A tilting housing in a robot's wrist is driven from its right side and needs a journal on its left. That journal is your part.

Start from the floor of the housing's 70 mm pilot bore, which is 5 mm deep. Six M6 threads, 12 mm deep, lie in it on a 55 mm circle. A 6014 ball bearing, 70 × 110 × 20 mm, sits from 17 to 37 mm out. It slides in the fork but must be tight on your part, and your part must keep it from moving outward. Two motor cables pass through the middle, one connector of up to 19 mm at a time, beside a 9 mm cable. Radial load at the bearing is up to 6 kN. 500 a year.

A hollow stub turned from C45 does the job. The cables ask for 19 + 9 = 28 mm, and I bore it 38, with both mouths chamfered so they don't chafe.

The outside has two sizes. The first 15 mm is 69.94 mm, which enters the pilot freely and lets the bearing's seat start clean. Under the bearing it is 70.02 mm, so the inner ring sits tight. An 80 mm flange, 8 mm thick, starts at 37 mm and stops the ring moving outward.

Six holes run the full 45 mm length for M6 × 55 screws, which leaves 10 mm of thread in the housing. Between bore and outside each hole keeps at least 3 mm of metal. The bearing's centre is only 27 mm from the pilot's floor, on which the stub is clamped: 6 kN × 27 mm / 30,700 mm³ is about 5 MPa before the screw holes, so the hollow costs nothing in strength. It is blackened against rust, which hardly changes the fits.

The model, in FreeCAD:

```python
"""Trunnion."""

import math
import FreeCAD as App
import Part
from FreeCAD import Vector

CLEARANCE = {3: 3.4, 4: 4.5, 5: 5.5, 6: 6.6, 8: 9, 10: 11, 12: 13.5, 16: 17.5, 24: 28}


def polar(r, angle):
    return r * math.cos(math.radians(angle)), r * math.sin(math.radians(angle))


def circle_of(d, count, start=0):
    return [polar(d / 2, start + 360 * k / count) for k in range(count)]


TRUNNION = [(19, 2), (21, 0), (34.2, 0), (34.97, 1), (34.97, 15), (35.01, 16), (35.01, 37), (40, 37), (40, 44), (39, 45), (21, 45), (19, 43)]
TRUNNION_BOLTS = circle_of(55, 6)

profile = [Vector(r, 0, z) for r, z in TRUNNION]
piece = Part.Face(Part.makePolygon(profile + profile[:1])).revolve(Vector(0, 0, 0), Vector(0, 0, 1), 360)

cuts = [Part.makeCylinder(CLEARANCE[6] / 2, 45 + 2, Vector(x, y, -1)) for x, y in TRUNNION_BOLTS]
result = piece.cut(cuts)
Part.show(result)
```
